- Holds two 2 mm laminate plates, drilled 2.8 mm for the screws, 32 mm apart in a drone's centre frame.
- An M2.5 screw enters from each end along the axis, 6 mm deep at most places and 7 mm at the front.
- Each screw may clamp with up to 1 kN. The laminate under the end faces should stay below about 60 MPa.
- At four of the eight places a neighbouring pillar's side stands 3.9 mm from the axis.
- Vibration from the rotors; outdoor use in dry weather.
- 1,600 a year.

Length is given, so diameter and thread are what I choose. The pillar allows a radius below 3.9 mm. Bar of 6.35 mm leaves 0.7 mm there.

After a 0.3 mm chamfer, and less the plate's 2.8 mm hole, each end has 20 mm² on the laminate. At 1 kN that presses with about 50 MPa, inside the limit.

The threads are 9 mm deep, so the longest screw stops 2 mm before the end of the thread and always clamps. The core holes go two pitches deeper to give the tap room. That leaves 12 mm of solid metal in the middle, and the two screws can never meet.

Aluminium 6061-T6 is light and turns quickly, which matters at 1,600 pieces. Both ends are alike, so the spacer cannot be fitted upside down.

CAD program (FreeCAD, mm):

```python
"""Spacer."""

import FreeCAD as App
import Part
from FreeCAD import Vector

PITCH = {2: 0.4, 2.5: 0.45, 3: 0.5, 4: 0.7, 6.35: 0.706, 7: 0.75, 8: 1}
TAP_DRILL = {2: 1.6, 2.5: 2.05, 3: 2.5, 4: 3.3, 8: 7}
PLATE_GAP = 32
SPACER_D, SPACER_THREAD = 6.35, 9
UP, DOWN = Vector(0, 0, 1), Vector(0, 0, -1)


def drill(shape, at, along, d, depth):
    return shape.cut(Part.makeCylinder(d / 2, depth, at, along))


def tap(shape, at, along, size, depth):
    """A blind thread, with the core hole two pitches deeper."""
    shape = drill(shape, at, along, size, depth)
    return drill(shape, at, along, TAP_DRILL[size], depth + 2 * PITCH[size])


length = PLATE_GAP

spacer = Part.makeCylinder(SPACER_D / 2, length)
spacer = spacer.makeChamfer(0.3, [e for e in spacer.Edges if isinstance(e.Curve, Part.Circle)])
spacer = tap(spacer, Vector(0, 0, 0), UP, 2.5, SPACER_THREAD)
spacer = tap(spacer, Vector(0, 0, length), DOWN, 2.5, SPACER_THREAD)

result = spacer
Part.show(result)
```
